Inside the waist of an indoor reception robot, a support is needed that holds the body shells, about 3 kg in all, to the central column. Measured from the column's centre, x to the side and y to the rear, it meets these neighbours: the column itself, 40 by 80 mm with the long side along y; a 6 mm cross pin under it, standing out 10 mm at each side; a steel angle on top, with M5 screws at x 47, y ±20; four shell lugs on top, with M4 screws at x ±60, y ±72; and a card reader below, with M3 screws at x ±47, y -79. Cable looms rise on both sides through oval grommets made for 22 by 50 mm slots, centred at x ±73. The waist leaves an oval of about 270 by 225 mm. Fifty a year are needed, and all screws go in from the side where their part lies.

The load is small and every neighbour lies flat against one level, so a flat sheet does the job without a bend. I take 3 mm aluminium 5052, laser cut. The outline is an eight-sided 240 by 200 mm with 15 mm corners, which stays inside the oval.

The column passes through a closed window of 42 by 82 mm, 1 mm clear all round. The plate slides down from the column's top until it rests on the pin, which sets its height; the angle then holds it. The two cable slots leave 41 mm of sheet beside the window, enough for the angle's foot.

Three millimetres give M4 and M5 few turns of thread, and nobody can hold a nut underneath once the shells are on. Those six holes therefore take clinch nuts. The light card reader's two M3 screws go into threads in the sheet itself.

The part in build123d (millimetres):

```python
"""Hip plate."""

from functools import cache
from build123d import *

SIDES = (1, -1)  # the robot's left (+x), then its right
DOWN = (0, 0, -1)
LEFT = (1, 0, 0)


def facing(point, way, x=None):
    return Plane(point, x_dir=x, z_dir=way).location


def both(*points):
    """The points on the left, and their mirror images on the right."""
    return [(s * x, *rest) for x, *rest in points for s in SIDES]


def corners(x, y, at=(0, 0)):
    return [(at[0] + s * x, at[1] + t * y) for t in SIDES for s in SIDES]


def through(places, d, reach=20):
    with Locations(*places):
        Cylinder(d / 2, 2 * reach, mode=Mode.SUBTRACT)


def rounded(points, radius):
    """A flat outline whose corners are rounded; a third number gives a corner its own radius."""
    face = Face(Wire.make_polygon([(x, y, 0) for x, y, *_ in points]))
    face = face if face.normal_at().Z > 0 else -face
    for x, y, *own in points:
        if r := (own[0] if own else radius):
            face = face.fillet_2d(r, [face.vertices().sort_by_distance((x, y, 0))[0]])
    return face


def symmetric(half, radius):
    return rounded([*half, *[(-x, *rest) for x, *rest in half[::-1]]], radius)


CLINCH = {3: (4.2, 6.3, 1.5), 4: (5.4, 7.9, 2), 5: (6.4, 8.7, 2)}  # self-clinching nuts: hole, across, high


def module_holes(length, width, high, ear, fins=0):
    return corners(length / 2 + ear, width / 2 - 10) if width > 70 else both((length / 2 + ear, 0))


RISER_X, RISER = 73, (22, 50)  # the cable ways beside the column
COLUMN_W, COLUMN_D, COLUMN_CORES = 40, 80, ((0, 20), (0, -20))
ANGLE_HOLE_X = 27
ANGLE_FEET = [(COLUMN_W / 2 + ANGLE_HOLE_X, y) for _, y in COLUMN_CORES]


def plan(frame, points):
    """Where these points of a frame lie, seen from above."""
    return [tuple((frame * Pos(*p)).position)[:2] for p in points]


def risers(reach=20):
    with BuildPart() as ways:
        with BuildSketch():
            with Locations(*both((RISER_X, 0))):
                SlotOverall(RISER[1], RISER[0], rotation=90)
        extrude(amount=reach, both=True)
    return ways.part


PLATE_T = 3
HIP_PLATE_Z = 945
HIP_PLATE, BELT_SCREWS = ((46, -100), (120, -28), (120, 28), (46, 100)), corners(60, 72)
READER, READER_AT = (86, 62, 21, 4), facing((0, -79, HIP_PLATE_Z), DOWN, LEFT)


def column_ways():
    """Cuts the window for the column, and the cable ways, through a plate."""
    window = Solid.extrude(symmetric([(COLUMN_W / 2 + 1, -COLUMN_D / 2 - 1), (COLUMN_W / 2 + 1, COLUMN_D / 2 + 1)], 1.5), (0, 0, 20))
    add([Pos(0, 0, -10) * window, risers(10)], mode=Mode.SUBTRACT)


@cache
def make_hip_plate():
    with BuildPart() as plate:
        with BuildSketch():
            add(symmetric(HIP_PLATE, 15))
        extrude(amount=PLATE_T)
        column_ways()
        through(ANGLE_FEET, CLINCH[5][0])
        through(BELT_SCREWS, CLINCH[4][0])
        through(plan(READER_AT, module_holes(*READER)), 3)
    return plate.part


result = make_hip_plate()
```
